In a benchtop microplate washer, a stepper and a lead screw move the plate carrier, and this part ties the motor to the end of the bar that carries the guide. Measured from the centre of the bar's 25.4 x 12.7 mm end face, which has M3 threads 7 mm to each side, the screw's axis lies 36 mm to the rear and 13.35 mm up, the motor outside has a 22 mm boss and M3 threads on a 26 mm square, and a light barrier inside has M3 screws 63 mm to the rear, 11.4 and 30.4 mm up. The bar lies on a chassis 6.35 mm below its centre; the drive stalls at 47 N either way, the carrier's arm stops against this part 19.4 to 22.4 mm up, leaks may drip on it, and 1,000 are needed a year.

The part has to hold motor, bar and sensor in line and take 47 N along the screw. All of them meet it on two parallel faces, so a flat plate of 84 x 42.5 mm is enough. It is laser cut from 3.04 mm DC01 steel and zinc plated against leaks.

When the screw pushes the plate off the bar, it bends most at the nearer bar screw, 29 mm from the axis: 47 x 29 / (39 x 3.04² / 6) = 23 MPa, far below yield.

A 22.3 mm hole centres the motor's boss with 0.15 mm of play all round. Bar and motor screws pass through 3.4 mm holes. The sensor's two holes are tapped M3, and the sheet gives them six turns of thread. The lower edge stays 0.5 mm above the chassis, so that the bar rests there and not the plate.

The model, in FreeCAD:

```python
"""Motor plate. X points from the bar out to the motor, Y to the rear, Z up; the centre of the bar's end face lies at (0, 186, 16.39)."""

import FreeCAD as App
import Part
from FreeCAD import Vector

PLATE_T = 3.04
M3_CLEAR = 3.4
FOOT_H = 7
FLOOR = FOOT_H + PLATE_T
BAR_H = 12.7
RAIL_Y = 186
SPINDLE_Y = 222
SENSOR_Y = 249
BAR_END_YS = (-7, 7)
ARM_Z = FLOOR + BAR_H + 13
NUT_T = 12
MOTOR_HOLES = 26
SENSOR_HOLES = (-9.5, 9.5)
SPINDLE_Z = ARM_Z - NUT_T / 2


def square(a):
    return [(x * a / 2, y * a / 2) for x in (-1, 1) for y in (-1, 1)]


def holes(d, centres):
    """Cutters along X through the plate, at (y, z) centres."""
    return [Part.makeCylinder(d / 2, PLATE_T + 2, Vector(-1, y, z), Vector(1, 0, 0)) for y, z in centres]


def end_plate(back, top):
    front = RAIL_Y - 14
    bottom = FLOOR + 0.5
    blank = Part.makeBox(PLATE_T, back - front, top - bottom, Vector(0, front, bottom))
    corners = [e for e in blank.Edges if e.BoundBox.XLength > PLATE_T / 2]
    blank = blank.makeFillet(2, corners)
    return blank.cut(holes(M3_CLEAR, [(RAIL_Y + y, FLOOR + BAR_H / 2) for y in BAR_END_YS]))


plate = end_plate(SENSOR_Y + 7, 53)
plate = plate.cut(holes(22.3, [(SPINDLE_Y, SPINDLE_Z)]))
plate = plate.cut(holes(M3_CLEAR, [(SPINDLE_Y + y, SPINDLE_Z + z) for y, z in square(MOTOR_HOLES)]))
plate = plate.cut(holes(3, [(SENSOR_Y, ARM_Z + PLATE_T / 2 + z) for z in SENSOR_HOLES]))

result = plate
Part.show(result)
```
